Fuse clips in a 60 A switch grip a 27 mm ferrule and warm up in service, so each needs a separate spring to back its grip, 18,000 a year in all. The clip is 19 mm long; 31.2 mm above its seat it has a waist 25.3 mm across the outside, with lips that flare out above, and each side moves out about 2 mm as a fuse is pushed in or pulled out. The fuse lifts straight out and can reach 7.1 mm past the clip's centre at one end, while barriers 39 mm apart stand on either side; the spring must go on after the clip is screwed down and stay on by itself.

Backing a clip needs force at its waist and nothing in the fuse's way. A single bent wire can do both, with no screw. I use 1.6 mm spring steel, zinc plated; it carries no current, so its poor conductivity does not matter.

Two legs run along the clip with their tips in the hollow of the waist, where the flared lips keep them from riding off. The tips are bent to 22 mm apart inside, against a waist of 25.3 mm, so each is sprung out by 1.65 mm and, at about 6 N/mm, presses with about 10 N. Toward the bends each leg splays out by 5 mm. On the resting clip only the tips touch, and nearly the whole 21 mm leg can flex as the clip begins to open.

Tips 24.8 mm apart would hardly back the grip: each would be sprung out by only 0.25 mm, which gives 1.5 N, and a wire bent half a millimetre too wide would not press at all. The splay is there because a passing fuse opens the waist to 29.3 mm. With 1.8 mm of it the legs would be only 25 mm apart inside at the bends, and the clip's end would strike them and overstrain the wire. With 5 mm, and the bends rounded, the free legs are 30.4 mm apart there, clear of the open clip and 2.7 mm from the barriers. As a fuse passes, the wire sees some 1,300 MPa, so I choose hard-drawn spring wire of about 2,000 MPa tensile strength, baked after plating so that hydrogen does not crack it.

The bar that joins the legs is a shallow V. It lies 12.7 mm from the clip's centre, which leaves 4.8 mm between wire and fuse end, so the fuse lifts out past it. The bends have an inner radius of 2.4 mm, 1.5 times the wire, which hard wire takes without cracking.

The model, in build123d:

```python
"""Clip spring."""

from math import radians, tan
from build123d import *

CLIP_L = 19
CLIP_NECK = (12.7, 31.1)
CLIP_WIRE, CLIP_WIRE_R, CLIP_WIRE_LEG, CLIP_WIRE_DROP, CLIP_WIRE_SPLAY = 1.6, 3.2, 21, 28, 5


def clip_spring_path():
    tip, z, y = CLIP_NECK[0] + CLIP_WIRE / 2 - 1.7, CLIP_NECK[1], CLIP_L / 2 + CLIP_WIRE_R  # bent further in than it sits, to press on the neck
    x = tip + CLIP_WIRE_SPLAY
    return [(-tip, y - CLIP_WIRE_LEG, z), (-x, y, z), (0, y, z - x * tan(radians(CLIP_WIRE_DROP))), (x, y, z), (tip, y - CLIP_WIRE_LEG, z)]


with BuildPart() as p:  # only its tips squeeze the resting clip's neck
    with BuildLine() as path:
        FilletPolyline(*clip_spring_path(), radius=CLIP_WIRE_R)
    with BuildSketch(Plane(clip_spring_path()[0], z_dir=(-CLIP_WIRE_SPLAY, CLIP_WIRE_LEG, 0))):  # square to the splayed leg
        Circle(CLIP_WIRE / 2)
    sweep(path=path.wire())

result = p.part
```
